In a four-cell AAA battery bay, this part joins the plus pole of one cell to the minus side of its neighbour.

Datum: the bay floor, midway between the two cells.

- Cell axes: 10.8 mm apart, 5.2 mm above the floor.
- One cell meets the part directly. At the other, a coil spring is soldered on, 4.4 mm outside and 3.6 mm inside, and pushes with about 4 N.
- The part stands against the end wall in a slot about 0.6 mm wide, between ribs 20.4 mm apart at the top and 20.2 mm at the floor. The door is 10.7 mm above the floor.
- The floor is 1.2 mm thick, with an opening 3.2 x 1.2 mm at the datum. The part must not lift out when cells are changed.
- Current: 0.1 A at most.
- Damp, dusty sites.
- 9,000 a year, three to each product.

Nine thousand a year suits a stamping tool. The part is 0.3 mm DC01 steel, nickel plated so that it takes solder and doesn't rust.

The plate is 20 mm wide and 10.4 mm high, which leaves 0.1 to 0.2 mm at each rib and 0.3 mm under the door. It carries two equal pips, 0.7 mm high. One meets the plus pole. The other, 3.4 mm across its base, centres the 3.6 mm spring for soldering. Because both are alike, the bare plate has no left or right hand, and one tool makes all three. With its spring soldered on it does have a hand, and can be fitted in the wrong place: seen from the cells with the tag down, two of the three in each product carry the spring on the left and one on the right. Before a tag is bent, check that the spring stands where a cell's minus end will be.

A tag 2.6 mm wide goes through the floor and is bent 90 degrees behind it at 0.3 mm radius, so pulling out a cell doesn't lift the contact. The end wall backs the plate against the spring's 4 N. The tag also has a 1.2 mm hole.

The model, in OpenSCAD:

```openscad
// Bridge contact. The origin is the brief's datum, at the end wall's face;
// y points up from the bay floor, z from the end wall toward the cells.

$fn = 96;

PLAY = 0.2;
RIB = 1.2;
CELL_PITCH = 10.8;
CELL_Z = 7;
BAY_FLOOR = 1.8;
STRIP_T = 0.3;
CONTACT_H = 10.4;
PIP_Y = CELL_Z - BAY_FLOOR;
PIP_D = 2;
PIP_H = 0.7;
TAG_W = 2.6;
TAG_L = 4.8;
TAG_HOLE = 1.2;
TAG_R = 0.3;
TAG_ANGLE = 90;

cells = 2;
allowance = TAG_ANGLE * PI / 180 * (TAG_R + STRIP_T / 2);
eps = 0.01;

function contact_width(cells) = cells * CELL_PITCH - RIB - 2 * PLAY;

module rounded_rectangle(w, h, r) {
    offset(r) square([w - 2 * r, h - 2 * r], center = true);
}

// The 45 degree flank runs on below the base by eps.
module pip() {
    translate([0, 0, -eps])
        cylinder(h = PIP_H + eps, r1 = PIP_D / 2 + PIP_H + eps, r2 = PIP_D / 2);
}

module pips(cells) {
    for (i = [0 : cells - 1])
        translate([(i - (cells - 1) / 2) * CELL_PITCH, PIP_Y, 0]) pip();
}

// A plate with a tag, and a pip for each cell: it meets the plus pole, or centres a spring.
module flat_contact(cells) {
    difference() {
        union() {
            linear_extrude(STRIP_T) difference() {
                union() {
                    translate([0, CONTACT_H / 2])
                        rounded_rectangle(contact_width(cells), CONTACT_H, 0.5);
                    rounded_rectangle(TAG_W, 2 * TAG_L, 0.5);
                }
                translate([0, TAG_W / 2 - TAG_L]) circle(d = TAG_HOLE);
            }
            translate([0, 0, STRIP_T]) pips(cells);
        }
        pips(cells);
    }
}

// Everything on one side of the bend's root: side = 1 for the plate, -1 for the tag.
module split_at_root(side) {
    size = 4 * max(contact_width(cells), CONTACT_H);
    intersection() {
        children();
        translate([0, -RIB + side * size / 2, 0]) cube(size, center = true);
    }
}

// An arc about the bend's axis, with a straight eps at each end.
function bend_arc(r, steps = 24) =
    let (end = 90 + TAG_ANGLE)
    concat(
        [[eps, r]],
        [for (i = [0 : steps])
            let (a = 90 + TAG_ANGLE * i / steps) [r * cos(a), r * sin(a)]],
        [[r * cos(end) - eps * sin(end), r * sin(end) + eps * cos(end)]]
    );

module bend() {
    outer = bend_arc(TAG_R + STRIP_T);
    inner = bend_arc(TAG_R);
    translate([-TAG_W / 2, -RIB, -TAG_R])
        rotate([90, 0, 90])
            linear_extrude(TAG_W)
                polygon(concat(outer, [for (i = [len(inner) - 1 : -1 : 0]) inner[i]]));
}

union() {
    split_at_root(1) flat_contact(cells);
    bend();
    translate([0, -RIB, -TAG_R])
        rotate([TAG_ANGLE, 0, 0])
            translate([0, RIB, TAG_R])
                split_at_root(-1)
                    translate([0, allowance, 0]) flat_contact(cells);
}
```
